At the end of a lifting arm's sloping steel tube, the tool's fork has to come off and go back in the same place. This piece is the arm's half of that joint.

Datum: the point where the tube's axis meets this piece's rear face; y across, z up.
- The tube is 45 x 45 x 3 and arrives at 45° from above. Cut upright, its end is 45 wide and 63.6 high. It is welded on all round.
- The fork's back is a 10 mm plate on the front face. Four countersunk M8 x 20 screws come through it at y = ±13, z = 20 and -12.
- Two 6 x 16 dowels at y = ±16, z = 4 locate the fork. They stay in this piece.
- Load: about 400 N down and 80 N·m tipping the fork forward.
- One for each arm, 40 a year. Indoors.

The joint asks for a flat plate that can be welded and threaded, so I cut it from S355 by laser.

It is 10 mm thick. The M8 x 20 screws pass 10 mm of fork and use the full 10 mm here, 1.25 times their diameter. The dowels also sit 10 mm deep and stand out 6 mm. The load is modest: if the fork tips about the plate's lower edge, each upper screw takes about 575 N.

The plate is 55 x 76 mm. That leaves 5 mm beside the tube and 6 mm above and below it for a fillet weld. All screws lie inside the tube's outline, so none of them meets the weld.

Threads and dowel holes are finished after welding, because the heat moves them. The dowel holes are reamed to 5.98 mm for a press fit, with a small lead-in at the front face.

The part in CadQuery (millimetres):

```python
"""Neck flange, drawn lying flat: x is the brief's y, y is its z, and the front face is on top.
The brief's datum lies at (0, -182, 0)."""

from math import radians, tan
import cadquery as cq

LEAD = 0.5
DOWEL_SEAT = {6: 5.98, 8: 7.98}
NECK_KNEE, NECK_SLOPE, NECK_END = 276, 45, 458
FLANGE_Z = -(NECK_END - NECK_KNEE) * tan(radians(NECK_SLOPE))
FLANGE_T, FLANGE_W, FLANGE_H, FLANGE_BOLTS, FLANGE_RISE = 10, 55, 76, (26, 32), 4
SIDES = (1, -1)


def corners(x, y):
    return [(i * x / 2, j * y / 2) for i in SIDES for j in SIDES]


FLANGE_SCREWS = [(y, z + FLANGE_Z + FLANGE_RISE) for y, z in corners(*FLANGE_BOLTS)]
FLANGE_DOWELS = [(s * 16, FLANGE_Z + FLANGE_RISE) for s in SIDES]


piece = (
    cq.Workplane("XY")
    .center(0, FLANGE_Z)
    .rect(FLANGE_W, FLANGE_H)
    .extrude(FLANGE_T)
    .edges("|Z")
    .fillet(5)
    .faces(">Z")
    .workplane(origin=(0, 0, FLANGE_T))
    .pushPoints(FLANGE_SCREWS)
    .hole(8)  # M8
    .faces(">Z")
    .workplane(origin=(0, 0, FLANGE_T))
    .pushPoints(FLANGE_DOWELS)
    .cskHole(DOWEL_SEAT[6], DOWEL_SEAT[6] + 2 * LEAD, 90)
)

result = piece
```
